- One of two uprights of a welded hanger that carries a 25 kg wall display.
- Datum: mid-height and the upright's own centre line.
- Rear: two arms, each 36 mm high, at heights ±472, with M6 threads 8 mm either side of the centre line. Screws must go in from the front.
- Front: the display's plate bears 20 mm in front of the arms. It straddles the hanger with 4 mm of play: it bears on the left upright's outer flank, 20 mm from the centre line, and floats on shoulder screws 4 mm off the right upright's outer flank.
- The outer flank of either upright needs M5 threads at ±140, mid-depth, with nothing standing proud.
- Inner flank: two cross tubes, 40 x 20 mm, are welded on.
- Worst load: 180 N toward the wall at the upper arm, entering at height 140.
- Indoors, seen from the side; 400 a year.

The plate and the arms leave exactly 20 mm of depth, and the flank lies 20 mm from the centre. A 40 x 20 mm steel tube fills that space and matches the cross tubes for welding.

With a 2 mm wall, its section modulus in the thin direction is about 1,380 mm³. The worst push bends it by 180 × 332 = 59,800 N mm, or 43 MPa, well within S235.

The M6 screws clamp only the rear wall, so tightening can't crush the tube. Their heads pass through 11 mm holes in the front wall. On the flank, two countersunk 7 mm holes take flush M5 rivet nuts.

At 980 mm the tube covers both arms fully. It is sawn and drilled in a jig. Powder coating waits until the hanger is welded, with the rivet nuts' seats masked.

CAD program (FreeCAD, mm):

```python
"""Hanger upright."""

import FreeCAD as App
import Part
from FreeCAD import Vector

ARM_H = 36
ARM_Y = 472
HANGER_BOLT_X = 8
TUBE = 20
HANGER_TUBE = (40, 20)
HANGER_WALL = 2
HANGER_R = 3
UPRIGHT_L = 2 * ARM_Y + ARM_H
LOCK_Y = 140
UPRIGHT_BOLTS = [(b * HANGER_BOLT_X, a * ARM_Y) for a in (-1, 1) for b in (-1, 1)]
ACCESS_D = 11
RIVET_D = 7
RIVET_HEAD_D = 8
CLEAR = {2.9: 3.2, 3: 3.4, 3.5: 4, 4: 4.5, 4.2: 5.2, 4.8: 5.2, 5: 5.5, 6: 6.6, 8: 9}    # clearance holes


def rounded_bar(w, h, r, length):
    """Bar along Y, centred on the origin, with its long edges rounded."""
    bar = Part.makeBox(w, length, h, Vector(-w / 2, -length / 2, -h / 2))
    long_edges = [e for e in bar.Edges if abs(e.Length - length) < 1e-6]
    return bar.makeFillet(r, long_edges)


def holes(d, spots, z=0, depth=200):
    """Holes along Z, reaching depth to both sides of the height z."""
    return [Part.makeCylinder(d / 2, 2 * depth, Vector(x, y, z - depth)) for x, y in spots]


def rivet_holes(spots, x):
    """Through the tube's wall that ends at x, sunk for a flush rivet nut."""
    inward = Vector(-1, 0, 0)
    sink = (RIVET_HEAD_D - RIVET_D) / 2    # 90 degree countersink
    tools = []
    for y, z in spots:
        start = Vector(x, y, z)
        tools.append(Part.makeCylinder(RIVET_D / 2, TUBE / 2, start, inward))
        tools.append(Part.makeCone(RIVET_HEAD_D / 2, RIVET_D / 2, sink, start, inward))
    return tools


w, h = HANGER_TUBE
upright = rounded_bar(w, h, HANGER_R, UPRIGHT_L)
upright = upright.cut(rounded_bar(w - 2 * HANGER_WALL, h - 2 * HANGER_WALL, HANGER_R - HANGER_WALL, UPRIGHT_L))
upright = upright.cut(holes(CLEAR[6], UPRIGHT_BOLTS))
upright = upright.cut(holes(ACCESS_D, UPRIGHT_BOLTS, h / 2, h / 2))
for tool in rivet_holes([(s * LOCK_Y, 0) for s in (-1, 1)], w / 2):
    upright = upright.cut(tool)

result = upright.removeSplitter()
Part.show(result)
```
